- The tip between a toy's start button and its electric switch. It has to make up for scatter in the parts, so that every press clicks and none jams the switch.
- Datum: the end face of the button's plunger, 3.8 mm across. In it is a hole 1.8 mm wide and 4 mm deep.
- The switch's knob is 3.5 mm across. At rest it is 2.85 mm from the plunger's face.
- The knob clicks after 0.25 mm, at 0.6 N, and then hardly moves further.
- The button always travels 1.5 mm, until it meets its own stop.
- It is fitted by hand and must stay in when the button is turned over.
- Indoors, thousands of presses. 100,000 a year.

The button travels further than the switch can, so something must give, and a soft tip does that without another spring. I press it from natural rubber.

Its height follows from the stroke. At 2 mm high it starts 0.85 mm from the knob. Contact comes at 0.85 mm of travel and the click at 1.1, which leaves 0.4 mm for the rubber to take. That is a squeeze of a fifth, which rubber stands for a long time. It also means that parts some 0.3 mm short in sum still click.

The head is 3.6 mm across, about as wide as the knob, and stays within the plunger's face. Its edge is rounded by 0.3 mm.

A stem 2 mm across and 2 mm long goes into the 1.8 mm hole. The 0.2 mm of squeeze holds it without glue, its rounded end helps it in, and the deeper hole leaves room for trapped air.

CAD program (CadQuery, mm):

```python
"""Button pad."""

import math
import cadquery as cq

DRAFT = 1  # degrees
PAD_D = 3.6
PAD_H = 2
PAD_STEM = 2

slope = math.tan(math.radians(DRAFT))

pad = (
    cq.Workplane("XZ")
    .polyline([
        (0, -PAD_STEM),
        (PAD_STEM / 2 - PAD_STEM * slope, -PAD_STEM),
        (PAD_STEM / 2, 0),
        (PAD_D / 2, 0),
        (PAD_D / 2 - PAD_H * slope, PAD_H),
        (0, PAD_H),
    ])
    .close()
    .revolve(360, (0, 0, 0), (0, 1, 0))
    .faces("<Z or >Z")
    .edges()
    .fillet(0.3)
)

result = pad
```
